This shaft takes a switch handle's turn through a box wall to the mechanism inside. Depths are in mm inward from the wall's inner face; minus is outside.

- Handle: 3 mm plate at −11 to −8, with a 13 mm square hole. It must be held on without play along the shaft and come off from outside.
- Frame bearings: 16 mm bore at 0 to 2; 12 mm bore at 25 to 27.
- Kicker: at 5.25 to 8.25, 13 mm square hole, turned by the shaft. Both square holes have corners rounded to a 16 mm circle, and their sides are parallel.
- Cam: at 8.5 to 11.5, 12 mm bore, turns freely.
- The shaft is pushed in from outside when all these except the handle are in place, and must not come back out.
- Loads: 150 N at 101 mm radius on the handle; the cam's stopping blow, estimated at up to 9.5 kN across the shaft.
- 5,000 operations, indoors. 6,000 a year.

Because it goes in from outside through parts already in place, every section from the wall inward must be no larger than the one before it. The shaft is 15.85 mm in diameter at the wall, then a 12.9 mm square for the kicker, then an 11.85 mm journal for the cam and inner bearing. It is turned from free-cutting bar. Both squares are milled in one chucking, which keeps their sides parallel, and the shaft is zinc plated.

The cam's blow sets the journal. It lands 9 mm from one bearing's middle and 16 mm from the other's: 9,500 x 9 x 16 / 25 = 54.7 N m, or 335 MPa at 11.85 mm. Drawn bar yields at about 375 MPa. A 10 mm journal would see 557 MPa and bend. The blow itself is still to be measured.

The outer square is 2.8 mm long, 0.2 mm less than the handle's thickness, so a washer and M6 screw clamp the handle and not the shaft's end. A groove 8 mm in diameter just beyond the inner bearing takes a retaining clip.

CAD program (build123d, mm):

```python
"""Shaft."""

from build123d import *

T = 1.2
PLATE_T = 3
FRAME_T = 2
FRAME_GAP = 23
KICKER_LEVEL = 5.25
CAM_LEVEL = 8.5
CHEEK_LEVEL = FRAME_T + FRAME_GAP
LOCK_LEVEL, THRUST_WASHER, WAVE_WASHER = -T - PLATE_T, 3, 0.8  # the wave washer as fitted, between flat and free
HANDLE_LEVEL = LOCK_LEVEL - THRUST_WASHER - WAVE_WASHER
SHAFT = 16
SHAFT_END = 12
FLATS = 13
PLAY = 0.15
SHAFT_GROOVE = 8
SHAFT_GROOVE_W = 1.05
LOW = (Align.CENTER, Align.CENTER, Align.MIN)
SHAFT_LEVELS = (HANDLE_LEVEL - PLATE_T + 0.2, HANDLE_LEVEL, KICKER_LEVEL - 0.15, CAM_LEVEL - 0.1, CHEEK_LEVEL + FRAME_T, CHEEK_LEVEL + FRAME_T + 3)
SHAFT_THREAD, SHAFT_DRILL = 12, 16

start, handle, kicker, step, groove, end = SHAFT_LEVELS
big, small = (SHAFT - PLAY) / 2, (SHAFT_END - PLAY) / 2
with BuildPart() as shaft:
    with BuildSketch(Plane.XZ):
        Polygon((3, start), (big, start), (big, step), (small, step), (small, groove), (SHAFT_GROOVE / 2, groove),
                (SHAFT_GROOVE / 2, groove + SHAFT_GROOVE_W), (small, groove + SHAFT_GROOVE_W), (small, end - 0.5), (small - 0.5, end), (0, end),
                (0, start + SHAFT_DRILL + 1.5), (2.5, start + SHAFT_DRILL), (2.5, start + SHAFT_THREAD), (3, start + SHAFT_THREAD), align=None)  # M6
    revolve(axis=Axis.Z)
    for a, b in [(start, handle), (kicker, step)]:
        with Locations((0, 0, a)), PolarLocations((FLATS - 0.1) / 2 + 1, 4):
            Box(2, SHAFT, b - a, align=LOW, mode=Mode.SUBTRACT)

result = shaft.part
```
